We need the lower front panel of a mains-powered laboratory instrument. It closes the front below a drawer and lets in cooling air for a fan of 185 m³/h free delivery.

Measure x from the centreline, z from the bench and y forwards from the steel front wall.

- The wall takes M4 screws from behind at x ±140, z 30 and 104.
- Its air openings span x ±65, z 38 to 118.
- The housing's front edge lies at y 2. It is 340 wide, with its underside at z 10 and corners of 18 mm radius.
- The parts above start at z 121. Their face is one even arc, at y 62 in the middle and y 40 at x ±170, and the panel continues it.

It gets hand knocks and wiping with 70% ethanol. Quantity: 1,500 a year.

A bowed face with a grille, 1,500 times a year, pays for an injection mould. The material is PC-ABS of grade V0, because the panel encloses mains parts. Walls are 3 mm, with 1 degree of draft along a front-to-back pull.

Eight slots at 5.6 mm pitch are 2.6 to 2.8 mm high at the middle of the face and narrow inwards. They run on round both corners and stay open along the pull, so the tool needs no side slides. Slats that long would flex, so five ribs, 5 mm deep, tie them together from behind, at most 63.5 mm apart.

Four cored bosses, 9.5 mm across, reach back to the wall and take heat-set M4 inserts; the panel can then come off repeatedly without wearing threads in plastic. The rim stops 1.5 mm in front of the housing, and the top edge lies at z 120.5, so neither rubs on its neighbour. The outer edge is rounded to 1 mm.

CAD program (FreeCAD, mm):

```python
"""Lower panel. Here y runs backwards from the housing's front edge, so the steel wall's face and the ends of the bosses lie at y = 2, and the panel's shell at negative y."""

import math
import FreeCAD as App
import Part
from FreeCAD import Vector


def grid(xs, ys):
    return [(x, y) for x in xs for y in ys]


def pm(half, middle=0):
    return middle - half, middle + half


W = 340
FOOT_H = 10
CORNER = 18
BULKHEAD_Y = 2
FRONT = 60
BOW = 22
WALL = 3
DRAFT = 1
SEAM = 1.5
GAP = 0.5
BOW_R = ((W / 2) ** 2 + BOW**2) / (2 * BOW)
CHIN_Z, CHIN_BACK, CREASE_R, EDGE_R = 88, 18, 20, 1
BAND_Z = (121, 166)
PANEL = (-W / 2, W / 2, FOOT_H, BAND_Z[0] - GAP, SEAM)
LOWER_GRILLE = (44, 5.6, 2.6)
SLOTS = 8
SLOT_END, RIB, RIB_DEEP, RIB_X = 8, 3, 5, (-119, -63.5, 0, 63.5, 119)
BOSS_D, INSERT_D, INSERT_L = 9.5, 5, 6  # holes for M4 heat-set inserts, whose knurl stands beyond them
PANEL_BOSSES = grid(pm(140), (30, 104))


def spread(length, taper):
    """How far a drafted wall moves sideways over a length."""
    return length * math.tan(math.radians(taper))


def bow(inset=0):
    """All that lies behind the bowed front, whose chin leans back."""
    centre = BOW_R - FRONT
    lean = math.atan2(CHIN_BACK, CHIN_Z - FOOT_H)
    crease_y = CREASE_R - FRONT
    crease_z = CHIN_Z + CREASE_R * math.tan(lean / 2)
    r = CREASE_R - inset
    chin, middle, front = [
        Vector(0, crease_y - r * math.cos(a), crease_z - r * math.sin(a))
        for a in (lean, lean / 2, 0)
    ]
    sides = Part.makePolygon([
        chin,
        Vector(0, chin.y + chin.z * math.tan(lean), 0),
        Vector(0, centre, 0),
        Vector(0, centre, BAND_Z[0]),
        Vector(0, front.y, BAND_Z[0]),
        front,
    ])
    crease = Part.Arc(front, middle, chin).toShape()
    profile = Part.Face(Part.Wire(sides.Edges + [crease]))
    base, axis = Vector(0, centre, 0), Vector(0, 0, 1)
    # the seam of the revolved faces goes to the back
    return profile.revolve(base, axis, 360).rotated(base, axis, 180)


def facia(patch, inset=0):
    """One patch of the front as a drafted solid; with an inset, the room inside it."""
    x0, x1, z0, z1, rim = patch
    x0, x1, z0, z1 = x0 + inset, x1 - inset, z0 + inset, z1 - inset
    r = CORNER - inset
    left, right, low = x0 + r, x1 - r, z0 + r
    back, front = -rim, -rim - FRONT
    g = spread(FRONT, DRAFT)

    upper = Part.makeWedge(x0 + g, front, low, low, x0, x1 - g, back, z1 - g, z1, x1)
    lower = Part.makeWedge(left, front, z0 + g, z0, left, right, back, low, low, right)
    corners = []
    for x, turn in ((left, 1), (right, -1)):
        points = [
            Vector(x, back, low),
            Vector(x, back, z0),
            Vector(x, front, z0 + g),
            Vector(x, front, low),
        ]
        profile = Part.Face(Part.makePolygon(points + points[:1]))
        corners.append(profile.revolve(Vector(x, 0, low), Vector(0, turn, 0), 90))

    body = upper.fuse([lower] + corners).removeSplitter()
    return body.common(bow(inset)).removeSplitter().Solids[0]


def eased(body):
    """A patch with the edge round its face rounded."""
    edges = []
    for face in body.Faces:
        u0, u1, v0, v1 = face.ParameterRange
        if abs(face.normalAt((u0 + u1) / 2, (v0 + v1) / 2).y) < 0.1:
            edges += [e for e in face.Edges if e.BoundBox.YMax < -2 * SLOT_END]
    return body.makeFillet(EDGE_R, edges)


def bosses(wall, end, places, d=BOSS_D, bore=INSERT_D, seat=INSERT_L + 1, core=INSERT_D - 0.4):
    """Cored bosses from the inside of the front to y = end."""
    room = bow(wall)
    posts = []
    for x, z in places:
        post, hole, cored = [
            Part.makeCone(size / 2, size / 2 - spread(amount, taper), amount, Vector(x, end, z), Vector(0, -1, 0))
            for size, amount, taper in ((d, FRONT + end, -0.6), (bore + 0.06, seat, 0.6), (core, FRONT + end, 0.6))
        ]
        posts.append(post.cut(hole).cut(cored).common(room))
    return posts


def grille_slots(first, pitch, width):
    slots = []
    for k in range(SLOTS):
        z = first + k * pitch
        points = [
            Vector(-W, -SLOT_END, z + 0.4 - width / 2),
            Vector(-W, -SLOT_END, z + width / 2 - 0.4),
            Vector(-W, -FRONT - 1, z + width / 2 + 0.1),
            Vector(-W, -FRONT - 1, z - width / 2 - 0.1),
        ]
        profile = Part.Face(Part.makePolygon(points + points[:1]))
        slots.append(profile.extrude(Vector(2 * W, 0, 0)))
    return slots


def grille_ribs(first, pitch, width):
    room, inside = bow(WALL), bow(WALL + RIB_DEEP)
    z0, z1 = pm((SLOTS + 0.5) * pitch / 2, first + (SLOTS - 1) * pitch / 2)
    g = spread(FRONT, 0.6)
    ribs = []
    for x in RIB_X:
        x0, x1 = pm((RIB - 1) / 2, x)
        rib = Part.makeWedge(x0 - g, -FRONT, z0 - g, z0, x0, x1 + g, 0, z1 + g, z1, x1)
        ribs.append(rib.common(room).cut(inside))
    return ribs


panel = eased(facia(PANEL))
panel = panel.cut([eased(facia(PANEL, WALL))] + grille_slots(*LOWER_GRILLE))
panel = panel.fuse(grille_ribs(*LOWER_GRILLE) + bosses(WALL, BULKHEAD_Y, PANEL_BOSSES))

result = panel.removeSplitter()
Part.show(result)
```
